A steel castor supports the swinging carrier of a band saw on a flat arc track. Two equal cheeks hold the castor's pin; this is one of them.

Measured from the pin's axis:

- The cheek hangs from a fork plate, 60 x 36 mm, whose underside is 18 mm above.
- The track's surface is 15 mm below, and the cheek must never touch it.
- The castor is 30 mm in diameter and 39 mm long. It runs between the cheeks, whose inner faces are 40 mm apart.
- The pin is 12 mm in diameter and 60 mm long, flush with the cheeks' outer faces. It must neither turn nor creep out, and both cheeks must hold it in line.
- The castor carries up to 3 kN, half of it on each cheek.
- Chips and cutting fluid reach the track.

Each machine has two, so 300 are made a year.

Each cheek takes 1.5 kN from the pin up into the fork plate. I cut it by laser from 10 mm S235 plate and weld it on. The pin presses on its hole with 1,500 / (12 x 10) = 12.5 N/mm², which mild steel bears easily.

The cheek is 36 mm wide, like the plate, and ends 12 mm below the pin's axis. That leaves 6 mm of steel under the hole and 3 mm of air over the track. The lower corners are rounded to 15 mm.

The 12 mm hole isn't cut with the outline. Welding and stress relief would pull two finished holes out of line, so both cheeks are reamed together afterwards.

An M4 thread runs from one edge to the pin's hole, at half the thickness. A set screw in it keeps the pin from turning and creeping.

CAD program (CadQuery, mm):

```python
"""Fork cheek."""

import cadquery as cq

DECK_Z = 440
TRACK_T = 15
LEG_Z = 496
CASTOR_D = 30
CASTOR_PIN_D = 12
FORK_W = 36
FORK_T = 10
FORK_PLATE_T = 8

CASTOR_Z = DECK_Z + TRACK_T + CASTOR_D / 2
CASTOR_LOCK = (0, 0, FORK_T / 2)  # in each cheek

half, top = FORK_W / 2, LEG_Z - FORK_PLATE_T - CASTOR_Z
cheek = (
    cq.Workplane("XY")
    .polyline([(-half, top), (-half, -12), (half, -12), (half, top)])
    .close()
    .extrude(FORK_T)
    .edges("|Z")
    .edges("<Y")
    .fillet(15)
    .faces(">Z")
    .workplane(origin=(0, 0, 0))
    .hole(CASTOR_PIN_D)
)
lock = cq.Workplane("YZ", origin=CASTOR_LOCK).circle(4 / 2).extrude(FORK_W / 2)

result = cheek.cut(lock)
```
